Low obstacles hit this lower half of a robot vacuum's bumper, which must carry the whole bumper and let it move 4 mm back and 1.7 mm to each side. Zero is the floor and the centre of the bumper's arc, which at rest lies 4 mm ahead of the robot's centre (all in mm): the upper bumper has four posts on radius 130, at 16° and 68° either side of ahead, ending at height 27.5; the chassis has two 5 diameter guide posts at x = ±30, y = 108, with shoulders 7 in diameter at height 25.4 and washers 9 in diameter at 27.7, and a rib 25.3 high under each arm at x = ±26, y = 117 to 123. Behind each guide a spring of 4.6 bore pushes forward at y = 102, with 1.1 N at rest and 2 N pressed in, and the robot's shell, 136.5 in radius, lies inside the ends. The robot weighs up to 1.95 kg and moves at 0.28 m/s; 100,000 a year.

Everything is held by the two guides, so I mould band, flange and arms in one piece of PC-ABS, which takes repeated knocks better than ABS. The band is 139.5 mm in radius with a 2 mm wall, from 15 mm above the floor. A flat 2 mm flange at its top has four 3.2 mm holes for screws up into the posts.

Each arm has a diamond-shaped slot, 4.4 mm of play long and 1.9 mm to each side, a little more than the bumper needs. The springs press its rear point onto the guide post, so the bumper returns to the middle by itself, with no centring springs. At 2 mm thick, the arm has 0.3 mm of height to slide in between shoulder and washer. A peg at its end enters the spring.

The guides' shoulders alone would not carry the bumper safely. Halfway in, the slot is open to 4.0 mm all round the post's axis and the shoulder is only 3.5 mm in radius, so the arm could drop over it and keep the bumper pressed in. I therefore ask the chassis's designer for four diagonal ribs round each shoulder, 1.5 mm thick, level with it and out to a radius of 5.5 mm; halfway in, 1.5 mm of each is then under the arm.

The bumper's weight also acts near y = 90, behind both guides, so on them alone its tails would hang about 3 mm low, until its front met the shell above. For this I ask for a rib 23 mm above the floor under each rear post screw, also 1.5 mm thick, at x = ±120.5, y = 42 to 50. The screw's head is 2.4 mm high and ends 23.1 mm above the floor, so it slides on the rib, from y = 48.7 at rest to 44.7 pressed in, and the weight lies between guides and ribs. All these ribs belong to the chassis, which has none of them yet. It needs them before this is made, since the bumper isn't safe without them.

The band's tails overlap the shell, so they are thinned to 1.2 mm inside; this leaves 1.7 mm for the sideways float, which the shell stops just before the slots do. Their ends lean 3°, where the mould shuts.

The part in CadQuery (millimetres):

```python
"""Bumper strip. Lower band, with the two arms that the bumper floats on. The springs centre it in the points of their diamond-shaped slots."""

import math
import cadquery as cq

WALL = 2
DRAFT = 0.6  # upright walls lean by this much
SHUT_OFF = 3  # edges along which one half of a mould slides shut on the other lean by this much
CLEAR_D = 3.2
SHELL_R = 136.5
BUMPER_R, BUMPER_TRAVEL = 139.5, 4
BUMPER_FLOAT = 1.7  # sideways, for a hit on its flank
BUMPER_END_Y, STRIP_TAIL_Y = 8, -8  # where the upper and the lower band end
BUMPER_FOOT_Z = 15
WINDOW_Z0 = 27.5
BUMPER_POST_R, BUMPER_POST_ANGLES = 130, (-68, -16, 16, 68)
BUMPER_ARM_X, BUMPER_GUIDE_Y, BUMPER_ARM_END_Y = 30, 112, 106


def sin(angle):
    return math.sin(math.radians(angle))


def cos(angle):
    return math.cos(math.radians(angle))


def tan(angle):
    return math.tan(math.radians(angle))


def polar(radius, angle):
    return radius * cos(angle), radius * sin(angle)


def bumper_posts():
    return [polar(BUMPER_POST_R, 90 + a) for a in BUMPER_POST_ANGLES]


def strip_span():
    """All that lies ahead of the lower band's ends, which lean"""
    z0, z1 = BUMPER_FOOT_Z - 1, WINDOW_Z0 + 1
    y0 = STRIP_TAIL_Y - 0.3
    y1 = y0 + (z1 - z0) * tan(SHUT_OFF)
    return cq.Workplane("YZ").polyline([(y0, z0), (150, z0), (150, z1), (y1, z1)]).close().extrude(150, both=True)


def tails(start, end):
    """All that lies behind the upper band's ends, narrowing from start to end"""
    end_y = BUMPER_END_Y - abs(end - start) * tan(DRAFT)
    return (
        cq.Workplane("YZ")
        .polyline([(-150, start), (BUMPER_END_Y, start), (end_y, end), (-150, end)])
        .close()
        .extrude(150, both=True)
    )


under, inner = WINDOW_Z0 - WALL, BUMPER_R - WALL
guide_y, end_y = BUMPER_GUIDE_Y - BUMPER_TRAVEL, BUMPER_ARM_END_Y - BUMPER_TRAVEL

strip = (
    cq.Workplane("XZ")
    .polyline([
        (BUMPER_R, BUMPER_FOOT_Z),
        (BUMPER_R - 0.1, under - 0.5),
        (inner - 0.1, WINDOW_Z0),
        (133.5, WINDOW_Z0),
        (133.5, under),
        (inner - 1, under),
        (inner - 0.1, under - 1),
        (inner, BUMPER_FOOT_Z),
    ])
    .close()
    .revolve(360, (0, 0, 0), (0, 1, 0))
    .intersect(strip_span())
)

# the tails overlap the shell, with room to float
room = (
    cq.Workplane("XY", origin=(0, 0, BUMPER_FOOT_Z))
    .circle(SHELL_R + BUMPER_FLOAT + 0.1)
    .extrude(under - BUMPER_FOOT_Z, taper=DRAFT)
    .intersect(tails(BUMPER_FOOT_Z, under))
)
strip = strip.cut(tails(WINDOW_Z0 + 1, under)).cut(room)

posts = cq.Workplane("XY", origin=(0, 0, under)).pushPoints(bumper_posts()).circle(9.5 / 2).extrude(WALL)

play = (
    cq.Workplane("XY", origin=(BUMPER_ARM_X, guide_y + 0.2, under))
    .polyline([(0, 0), (BUMPER_FLOAT, BUMPER_TRAVEL / 2), (0, BUMPER_TRAVEL), (-BUMPER_FLOAT, BUMPER_TRAVEL / 2)])
    .close()
    .offset2D(2.7)
    .extrude(WALL)
)
arm = (
    cq.Workplane("XY", origin=(BUMPER_ARM_X, 0, under))
    .polyline([
        (-6.5, end_y),
        (-1.9, end_y),
        (-1.6, end_y - 5),
        (1.6, end_y - 5),
        (1.9, end_y),
        (6.5, end_y),
        (6.5, 130.5),
        (-6.5, 132),
    ])  # with a peg for the spring
    .close()
    .extrude(WALL)
    .cut(play)
)
strip = strip.union(posts).union(arm).union(arm.mirror("YZ"))

# the heads of the rear screws are to slide on ribs that the chassis still needs
holes = cq.Workplane("XY", origin=(0, 0, under)).pushPoints(bumper_posts()).circle(CLEAR_D / 2).extrude(WALL)

result = strip.cut(holes)
```
